Behind the glass of a wall charger, a 7-inch display has to be held forward by a foam pad, 5 mm thick when free, 140×36 mm outside and open in the middle, that pushes back with 9 to 18 N. With the pad's centre as datum, the part that backs the pad is fixed by four 3 mm screws at (±89, ±12) into bosses ending 3.5 mm behind the display. A flat-cable socket, 6×16 mm and 2 mm high, sits on the display at x −27 with its cable leaving towards +x, and must stay reachable; a circuit board lies 10 mm behind the boss ends. Yearly need: 20,000.

The difficulty is stiffness over a 178 mm span in little depth. A flat 40 × 0.8 mm steel strip under 18 N spread along it would bow about 3.7 mm, more than the pad's whole 1.5 mm squeeze. Two lips 4.2 mm high along the long edges raise the second moment of area from 1.7 to about 27 mm⁴, and the bow falls to roughly 0.25 mm. The lips point away from the display and stay clear of the circuit board.

The part is 190 × 40 mm in 0.8 mm galvanised steel, which needs no later coating. A progressive die pierces, bends and cuts it off. Holes of 3.4 mm give the screws some play. A 50 × 20 mm window with 4 mm corners, centred at x −12, exposes the socket and lets the flat cable out; it lies inside the pad's open middle.

CAD program (build123d, mm):

```python
"""Display retainer."""

from build123d import *

RETAINER = (190, 40)
RETAINER_T = 0.8
RETAINER_LIP = 4.2
RETAINER_R = 1
RETAINER_WINDOW, RETAINER_WINDOW_X = (50, 20, 4), -12
RETAINER_SCREWS = [(x, y) for x in (-89, 89) for y in (-12, 12)]
CLEAR_D = 3.4

length, width = RETAINER
with BuildPart() as retainer:
    with BuildSketch(Plane.YZ):
        with Locations((0, RETAINER_LIP)):
            RectangleRounded(width, 2 * RETAINER_LIP, RETAINER_R + RETAINER_T)
            RectangleRounded(width - 2 * RETAINER_T, 2 * (RETAINER_LIP - RETAINER_T), RETAINER_R, mode=Mode.SUBTRACT)
    extrude(amount=length / 2, both=True)
    split(bisect_by=Plane.XY.offset(RETAINER_LIP), keep=Keep.BOTTOM)
    with BuildSketch():
        with Locations((RETAINER_WINDOW_X, 0)):
            RectangleRounded(*RETAINER_WINDOW)
        with Locations(*RETAINER_SCREWS):
            Circle(CLEAR_D / 2)
    extrude(amount=RETAINER_T, mode=Mode.SUBTRACT)

result = retainer.part
```
